- Closes an electronics box in a geostationary satellite and carries its connectors.
- Box: 130 by 200 mm outside, with walls 6 mm thick. Four holes for M5 screws, on 112 by 182 mm about the box's centre, run through its corners down to the deck.
- Connectors: three sockets with M16 × 1.5 threads and 20 mm heads. They stand 42 mm to one side of the long centre line, at -50, 0 and 50 mm along it. Their plugs are 20 mm across and are tightened by hand.
- The orbit's electrons must be kept from the board; the box's walls stop those up to about 3 MeV.
- Twelve a year.

Radiation sets the thickness. A lid thinner than the walls would be the weak side of the box, so it is 6 mm too. That is 1.6 g/cm² of aluminium, about the range of a 3 MeV electron.

The same 6 mm give each socket four turns of its M16 × 1.5 thread, so the connectors screw straight into the lid without nuts.

It is a flat plate of 130 by 200 mm with 6 mm corner radii, cut by laser, with no pocket or rim. The four corner holes are 5.5 mm, so the long screws that hold the box to the deck also clamp the lid. The three socket holes are drilled and tapped afterwards, because they need a true thread. Anodising protects the outside, with the contact faces left bare to earth the lid.

CAD program (CadQuery, mm):

```python
"""Case lid."""

import cadquery as cq

CASE = (130, 200, 45)
CASE_BOLTS = (112, 182)
LID_T = 6
SOCKETS = [(-42, y) for y in (-50, 0, 50)]
CASE_ROUND = 6

result = (
    cq.Workplane("XY")
    .rect(*CASE[:2])
    .extrude(LID_T)
    .edges("|Z")
    .fillet(CASE_ROUND)
    .cut(cq.Workplane("XY").rarray(*CASE_BOLTS, 2, 2).circle(2.75).extrude(LID_T))
    .cut(cq.Workplane("XY").pushPoints(SOCKETS).circle(16 / 2).extrude(LID_T))
)
```
